- Keeps loose leads out of a turning crank inside a crowded combat robot.
- Datum: the crank's axis, at the gearbox's top face; y points along the link.
- Gearbox: 40 mm wide, from y = -38 to 20. A free M4 thread, 9 mm deep, lies in its top at x 14, y -30.
- Crank: sweeps a radius of 21.3 mm, from 2.5 to 8.5 mm above the gearbox.
- Link: 6 mm wide with eyes of 7 mm radius, 10 to 14 mm above the gearbox. Its far end moves on an arc through (0, 45.7), (-4.5, 60) and (0, 74.3).
- The link pin's head reaches 17.5 mm.
- A separate cover closes the top. With it off, the link must lift out at any crank position.
- 80 rpm; no load but a lead's touch.
- One a year.

A round wall with a gate, a skirt and a screw boss would take several set-ups to machine. Printed in nylon powder it is one piece, needs no supports, and bends rather than breaks.

The wall is 2 mm thick with an inner radius of 23 mm, 1.7 mm outside the crank's sweep. It stands 19 mm high, 1.5 mm above the pin's head.

The link leaves through a gate 38 mm wide. Its sill is at 8.3 mm, 1.7 mm under the link, so the wall still screens nearly all of the crank's height. The gate is open at the top: once the cover and the link's pins are out, the link lifts straight out.

Two pieces of skirt reach 4 mm down beside the gearbox, with 0.4 mm of play on each side, and keep the guard from turning. One boss over the free thread then lets a single long screw hold guard and cover.

The part in FreeCAD (millimetres):

```python
"""Crank guard. A wall round the crank; its skirt straddles the gearbox."""

import FreeCAD as App
import Part
from FreeCAD import Vector

CLEAR = {2: 2.4, 3: 3.4, 4: 4.5, 5: 5.5, 6: 6.6}  # ISO 273 medium
WORM_BOX = (40, 58, 26)
WORM_SCREWS = [(x, y) for x in (-14, 14) for y in (12, -30)]
GUARD_R, GUARD_WALL, GUARD_H, GUARD_SKIRT, GUARD_PLAY = 23, 2, 19, 4, 0.4
GUARD_GATE, GUARD_SILL, GUARD_TAB, GUARD_SCREW = 38, 8.3, (11, 3), WORM_SCREWS[3]  # the link's gate is open upward: with the lid off, the link comes out wherever the crank stands
UP = Vector(0, 0, 1)


def guard_tab():
    screw = Vector(GUARD_SCREW[0], GUARD_SCREW[1], 0)
    along = Vector(screw).normalize() * (GUARD_TAB[0] / 2)
    side = UP.cross(along)
    wire = Part.Wire([
        Part.LineSegment(-side, screw - side).toShape(),
        Part.Arc(screw - side, screw + along, screw + side).toShape(),
        Part.LineSegment(screw + side, side).toShape(),
        Part.LineSegment(side, -side).toShape(),
    ])
    return Part.Face(wire).extrude(UP * GUARD_H)


outer = GUARD_R + GUARD_WALL
height = GUARD_H + GUARD_SKIRT
part = Part.makeCylinder(outer, height, Vector(0, 0, -GUARD_SKIRT))
part = part.fuse(guard_tab()).removeSplitter()
part = part.cut(Part.makeCylinder(GUARD_R, height + 2, Vector(0, 0, -GUARD_SKIRT - 1)))

box_width = WORM_BOX[0] + 2 * GUARD_PLAY
part = part.cut(Part.makeBox(box_width, 2 * outer + 2, GUARD_SKIRT + 1,
                             Vector(-box_width / 2, -outer - 1, -GUARD_SKIRT - 1)))
part = part.cut(Part.makeBox(GUARD_GATE, 2 * outer, GUARD_H,
                             Vector(-GUARD_GATE / 2, 0, GUARD_SILL)))
part = part.cut(Part.makeCylinder(CLEAR[4] / 2, GUARD_H + 2,
                                  Vector(GUARD_SCREW[0], GUARD_SCREW[1], -1)))

result = part.removeSplitter()
Part.show(result)
```
